This is the left side of a quadcopter's camera cage. It takes hard knocks in a crash and carries the front of the top plate. Coordinates in mm: x left from the centre line, y toward the tail from the video unit's middle, z up from the base plate.

- Base plate: two M2 × 5 screws from below, through 2.5 mm, at x 14, y −42.2 and −33.1.
- Top plate: underside at z 22.5, front edge at y −40.2; an M2 stud enters 2.5 mm at (12.9, −35.9).
- Soft damper against the face x 11.4, held by M2 screws from outside at (y, z) (−31, 17) and (−37.7, 4.3).
- Camera screws, heads 3.6 across and 0.1 below that face: pivot (−38.5, 14.3); the other swings on a 6.2 radius from (−41.3, 8.8) to (−44, 11.4). A 1.3 mm key must reach both, and they back out 0.6 mm.
- Propeller tips pass at x 17.9.

500 a year, light, for outdoor use.

I mill the cheek from 7075-T6, because it must be thin, take threads and survive knocks. The side is 3 mm thick, from x 11.4 to 14.4, which leaves 3.5 mm to the propeller. A recess from outside thins the middle to a 1.4 mm web, and two windows lighten it further.

At that thickness a base screw at x 14 would break out of the side. The foot therefore widens to x 16.2, with blind threads 3.1 mm deep. The recess runs down through the foot between the two screws, which makes room for the lower damper screw's head. Above, it stops at z 18 under the stud, so the thread has metal round it.

A 1.8 mm hole and a 2.1 mm curved slot pass the key to the camera screws. A second 1.8 mm hole, 3 mm below the first, is a spare pivot; this camera has no screw behind it. Round them the inner face is sunk by 0.5 mm, so the heads can back out. In front, the cheek rises to z 24.8 and shields the top plate's edge.

The part in build123d (millimetres):

```python
"""Cheek left."""

from functools import cache
from math import radians, sin, tan
from build123d import *

M2, M2_PITCH, M2_CORE, M2_CLEAR = 2, 0.4, 1.6, 2.2
NOSE_Y = -45
POST_H = 22.5
TOP_FRONT_Y = -40.2
CHEEK_IN, WEB_X, CHEEK_OUT, FOOT_X = 11.4, 12.8, 14.4, 16.2
CHEEK_BEVEL, FOOT_H = 0.7, 4.8
CHEEK_FRONT = [(TOP_FRONT_Y - 0.1, 24.8, 0), (-43.5, 24.8, 0), (-52.9, 12.6, 0), (-52.9, 6.6, 0), (-47.2, 0, 0)]
CHEEK_BACK = [(-31, 0, 0), (-31, 5.5, 0), (-31.3, 8.6, 2), (-25.4, 16.4, 2), (-28.6, POST_H, 0), (TOP_FRONT_Y - 0.1, POST_H, 0)]
RELIEF_R, RELIEF_IN = 1.1, 0.7  # corner under the top plate's edge
CHEEK_RECESS = [(-44.4, 19.2, 1.6), (-48.6, 13.4, 1.1), (-40.3, 5.4, 1.6), (-40.3, -3, 1.1), (-35.2, -3, 1.1), (-35.2, FOOT_H + 0.4, 0.5), (-22, FOOT_H + 0.4, 1.1),
                (-22, 19.6, 1.1), (-33.2, 19.6, 1.1), (-34.4, 18, 0.5), (-37.6, 18, 0.5), (-38.8, 19.2, 1.1)]  # corners (y, z, radius)
CHEEK_WINDOWS = [[(-50.9, 12.6, 1.1), (-50.9, 7.3, 1.1), (-46.8, 2.6, 1.1), (-44, 2.6, 1.1), (-44, 6, 1.1)],
                 [(-44.2, 18.9, 1.1), (-47.4, 14.4, 0.8), (-42.6, 16.6, 2), (-39.2, 16.9, 0.8), (-39.2, 18.9, 0.8)]]
WINDOW_BEVEL, WINDOW_BEVEL_ENDS = 0.4, (-41, -47.6)  # round the front of recess and lower window, as far back as these
FOOT_SCREW_X, FOOT_SCREW_Y, FOOT_THREAD = 14, (-42.2, -33.1), 3.1
STUD_X = 12.9
STUD_Y = -35.9
STUD_THREAD = 2.5
STUD_TAP = STUD_THREAD + 1.5 * M2_PITCH
PIVOT = (-38.5, 14.3)
SPARE_PIVOT, SPARE_PIVOT_D = (-37.9, 11.4), 1.8
TILT_MAX = 35
CLAMP_R, CLAMP_ANGLE, CLAMP_SLOT = 6.2, 63, 2.1  # the clamp screw lies this far below the lens axis' direction
DAMPER_SCREWS = [(-31, 17), (-37.7, 4.3)]
HEAD_ROOM_W, HEAD_ROOM = 4.2, 0.5  # recesses inside the cheek, into which the camera screws back out a turn and a half


def outline(corners, plane=Plane.XY):
    """A face through corners (x, y, radius)."""
    if sum(a[0] * b[1] - a[1] * b[0] for a, b in zip(corners, corners[1:] + corners[:1])) < 0:
        corners = corners[::-1]
    bends = []
    for k, (x, y, *radius) in enumerate(corners):
        corner, radius = Vector(x, y), sum(radius)
        back, on = ((Vector(*corners[n % len(corners)][:2]) - corner).normalized() for n in (k - 1, k + 1))
        half = radians(back.get_angle(on)) / 2
        leg, depth = radius / tan(half), radius / sin(half) - radius
        bends.append([corner + back * leg, corner + (back + on).normalized() * depth, corner + on * leg] if radius else [corner])
    edges = []
    for bend, following in zip(bends, bends[1:] + bends[:1]):
        if len(bend) > 1:
            edges.append(Edge.make_three_point_arc(*bend))
        edges.append(Edge.make_line(bend[-1], following[0]))
    return plane * Face(Wire(edges))


def clamp_slot(width, plane=Plane.XY):
    """The way of the camera's clamp screw, in (y, z)."""
    with BuildSketch() as face:
        with BuildLine():
            way = CenterArc(PIVOT, CLAMP_R, 180 + CLAMP_ANGLE - TILT_MAX, TILT_MAX)
        SlotArc(way, width)
    return plane * face.sketch


def tapped(depth):
    """A blind M2 hole at the current locations, drilled past its thread."""
    Hole(M2 / 2, depth)
    Hole(M2_CORE / 2, depth + 1.5 * M2_PITCH)


def cheek_outline():
    with BuildSketch() as side:
        add(outline(CHEEK_FRONT + CHEEK_BACK))
        with Locations((CHEEK_BACK[-1][0] + RELIEF_IN, POST_H + RELIEF_IN)):
            Circle(RELIEF_R, mode=Mode.SUBTRACT)
    return side.face()


def window_bevels():
    """The bevelled parts of recess and lower window, in (y, z)."""
    faces = []
    for corners, end in zip((CHEEK_RECESS, CHEEK_WINDOWS[0]), WINDOW_BEVEL_ENDS):
        with BuildSketch() as front:
            add(outline(corners))
            split(bisect_by=Plane.YZ.offset(end), keep=Keep.BOTTOM)
            fillet(front.vertices().group_by(Axis.X)[-1], RELIEF_R)
        faces.append(front.face())
    return faces


def pivot_room(plane=Plane.XY):
    """Over both pivot holes, in (y, z)."""
    with BuildSketch() as face:
        with BuildLine():
            way = Line(PIVOT, SPARE_PIVOT)
        SlotArc(way, HEAD_ROOM_W)
    return plane * face.sketch


@cache
def make_cheek_left():
    inner, web = Plane.YZ.offset(CHEEK_IN), Plane.YZ.offset(WEB_X)
    with BuildPart() as cheek:
        extrude(inner * cheek_outline(), CHEEK_OUT - CHEEK_IN)
        rim = cheek.faces().sort_by(Axis.X)[-1].edges()
        chamfer([e for e in rim if e.center().Y < TOP_FRONT_Y - 1 and e.center().Z > 1], CHEEK_BEVEL)
        foot = [(CHEEK_OUT, 0), (FOOT_X, 0), (FOOT_X, FOOT_H - (FOOT_X - CHEEK_OUT)), (CHEEK_OUT, FOOT_H)]
        extrude(outline(foot, Plane.XZ.offset(-CHEEK_BACK[0][0])), CHEEK_BACK[0][0] - NOSE_Y)
        extrude(outline(CHEEK_RECESS, web), FOOT_X, mode=Mode.SUBTRACT)
        for window in CHEEK_WINDOWS:
            extrude(outline(window, inner), FOOT_X, mode=Mode.SUBTRACT)
        for front in window_bevels():
            mouth = Face(front.outer_wire().offset_2d(WINDOW_BEVEL))
            extrude(Plane.YZ.offset(CHEEK_OUT) * -mouth, 2 * WINDOW_BEVEL, taper=45, mode=Mode.SUBTRACT)
        extrude(clamp_slot(CLAMP_SLOT, inner), FOOT_X, mode=Mode.SUBTRACT)
        for room in (pivot_room(inner), clamp_slot(HEAD_ROOM_W, inner)):
            extrude(room, HEAD_ROOM, mode=Mode.SUBTRACT)
        with Locations(web):
            with Locations(*DAMPER_SCREWS):
                Hole(M2_CLEAR / 2, WEB_X - CHEEK_IN)
            with Locations(PIVOT, SPARE_PIVOT):
                Hole(SPARE_PIVOT_D / 2, WEB_X - CHEEK_IN)
        with Locations(*[Location((FOOT_SCREW_X, y, 0), (180, 0, 0)) for y in FOOT_SCREW_Y]):
            tapped(FOOT_THREAD)
        with Locations((STUD_X, STUD_Y, POST_H)):
            tapped(STUD_TAP)
    return cheek.part


result = make_cheek_left()
```
